We need the bladed wheel for a small, very fast axial fan. It goes on a steel rotor cup of 20 mm diameter at its closed face, which widens by 0.5° a side to 20.3 mm at the rim. The cup's closed face lies 2.2 mm behind the fan's inlet plane and its rim at 19 mm; the rim has five notches, 3 mm wide and 0.8 mm deep. Inside the cup, over the last 2 mm before the rim, a ring 1.7 mm wide is free between the cup's wall and the motor's fixed core.

The wheel runs in a bore of 37.8 mm at the narrowest. Fixed parts begin 20 mm behind the inlet plane, and nothing may stand out of that plane. The motor turns clockwise, seen from the inlet. Top speed is 30,000 rpm and the motor takes up to 24 W. Air comes at 40 °C and the motor warms the cup further.

The finished rotor, about 16 g, must be balanced to ISO 21940 G6.3, so leave places to correct it at both ends. Any plastic must be V-0. Yearly need: 50,000.

Five blades, 1 mm thick, each wrap 60° of their 72° pitch. They don't overlap along the axis, so two mould halves shut along their edges and no slides are needed. The tips are 37 mm across, 0.4 mm clear of the bore.

The material is PBT-GF30 V0. The hub is bored 0.08 mm under the cup's diameter, with the same taper, and pressed on. That is a strain of 0.4%, which will relax in a warm plastic. So five lugs on the hub's rim are heat-staked into the cup's notches, and these carry the torque and keep the wheel from creeping off. The model shows them staked. The mould must form them upright on the rim, 0.8 mm high and from 10.2 to 11 mm off the axis: pointing inward, they would lock its core in and keep the cup out.

G6.3 at 30,000 rpm allows the centre of mass 6.3 / 3,142 = 0.002 mm off the axis, which moulding alone won't give. Fifteen pockets in the front face, 2.6 mm wide and 1 mm deep, take balancing putty; the second plane is inside the cup's rim.

The gate is in the middle of the hub, on a stud within a shallow dish, so that all blades fill alike. The stud is level with the hub's face, so the gate's mark must stay under 0.2 mm high, or it stands out of the inlet plane.

The model, in CadQuery:

```python
"""Impeller, with its lugs as staked, not as moulded. z = 0 is the fan's inlet plane, and z runs along the flow."""

import math
import cadquery as cq

DRAFT = 0.5
FAN_DEEP = 28
BLADE_COUNT, LEAD, TRAIL, WRAP, THICK = 5, 4.5, 17.5, 30, 1
CAMBER, BLADE_SPAN, TIP_R = 0.4, (9, 19.5), 18.5
HUB_R, HUB_WALL, HUB_Z, HUB_ROUND, HUB_DRAFT = 11.2, 1.2, (0.2, 19), 0.8, 1
LUG_WIDE, LUG = 3, 0.8  # one behind each blade, heat-staked into a notch in the rotor cup's rim
HUB_FACE, DISH_R, GATE_R, PUTTY_COUNT, PUTTY_R, PUTTY_D, PUTTY_DEEP = 2, 6.2, 1.2, 15, 8.5, 2.6, 1
ROTOR_D = 20
ROTOR_Z = HUB_Z[0] + HUB_FACE
ROTOR_FIT = 0.08


def spokes(radius=0, z=0):
    """One place for each blade, the first straight down."""
    return cq.Workplane("XY", origin=(0, 0, z)).polarArray(radius, -90, 360, BLADE_COUNT)


def camber(radius):
    """Leading edge, middle and trailing edge of a blade's mean line on the tangent plane at that radius."""
    half = radius * math.tan(math.radians(WRAP))
    return (half, LEAD), (0, LEAD + CAMBER * (TRAIL - LEAD)), (-half, TRAIL)


def blades(inner, outer):
    sections = []
    for radius in BLADE_SPAN:
        lead, middle, trail = camber(radius)
        section = (
            cq.Workplane("YZ", origin=(radius, 0, 0))
            .moveTo(*lead)
            .threePointArc(middle, trail)
            .offset2D(THICK / 2)
        )
        sections.append(section.val())
    blade = (
        cq.Workplane(obj=cq.Solid.makeLoft(sections))
        .intersect(cq.Workplane("XY").circle(outer).extrude(FAN_DEEP))
        .cut(cq.Workplane("XY").circle(inner).extrude(FAN_DEEP))
        .val()
    )
    return spokes().eachpoint(lambda place: blade.moved(place), combine=False)


def shadows():
    """What lies between each blade's mean line and the parting plane, and so belongs to the other mould half."""
    sections = []
    for radius in BLADE_SPAN:
        lead, middle, trail = camber(radius)
        past = lead[0] + 0.7 * THICK
        section = (
            cq.Workplane("YZ", origin=(radius, 0, 0))
            .moveTo(*trail)
            .threePointArc(middle, lead)
            .lineTo(past, LEAD)
            .lineTo(past, TRAIL)
            .close()
        )
        sections.append(section.val())
    wedge = cq.Solid.makeLoft(sections)
    return spokes().eachpoint(lambda place: wedge.moved(place), combine=False)


def drafted(radius, parting, ends, draft=DRAFT):
    """A round body about z that has this radius at the parting, and widens by the draft toward both ends."""
    rim = [(radius + abs(z - parting) * math.tan(math.radians(draft)), z) for z in sorted({*ends, parting})]
    return (
        cq.Workplane("XZ")
        .polyline([(0, ends[0]), *rim, (0, ends[1])])
        .close()
        .revolve(360, (0, 0), (0, 1))
    )


def lugs(inner, low):
    """Blocks round the hub's rim, from this radius outward and this height up."""
    return spokes(inner, low).rect(LUG, LUG_WIDE, centered=(False, True)).extrude(LUG)


def staked_lugs():
    return lugs(ROTOR_D / 2 - LUG + 0.2, HUB_Z[1] - LUG)


def impeller_body():
    reverse = drafted(HUB_R + 0.03, TRAIL, (HUB_Z[0], TRAIL), HUB_DRAFT)  # behind a blade the draft runs the other way
    face = cq.Workplane("XY", origin=(0, 0, HUB_Z[0]))
    dish = face.circle(DISH_R).circle(GATE_R).extrude(HUB_FACE - HUB_WALL)
    putty = (
        cq.Workplane("XY", origin=(0, 0, HUB_Z[0]))
        .polarArray(PUTTY_R, 0, 360, PUTTY_COUNT)
        .circle(PUTTY_D / 2)
        .extrude(PUTTY_DEEP, taper=HUB_DRAFT)
    )
    return (
        drafted(HUB_R, TRAIL, HUB_Z, -HUB_DRAFT)
        .faces("<Z")
        .edges()
        .fillet(HUB_ROUND)
        .cut(dish)
        .cut(putty)
        .union(reverse.intersect(shadows()))
        .union(blades(HUB_R - HUB_WALL / 2, TIP_R))
        .cut(drafted((ROTOR_D - ROTOR_FIT) / 2, ROTOR_Z, (ROTOR_Z, FAN_DEEP)))
    )


result = impeller_body().union(staked_lugs())
```
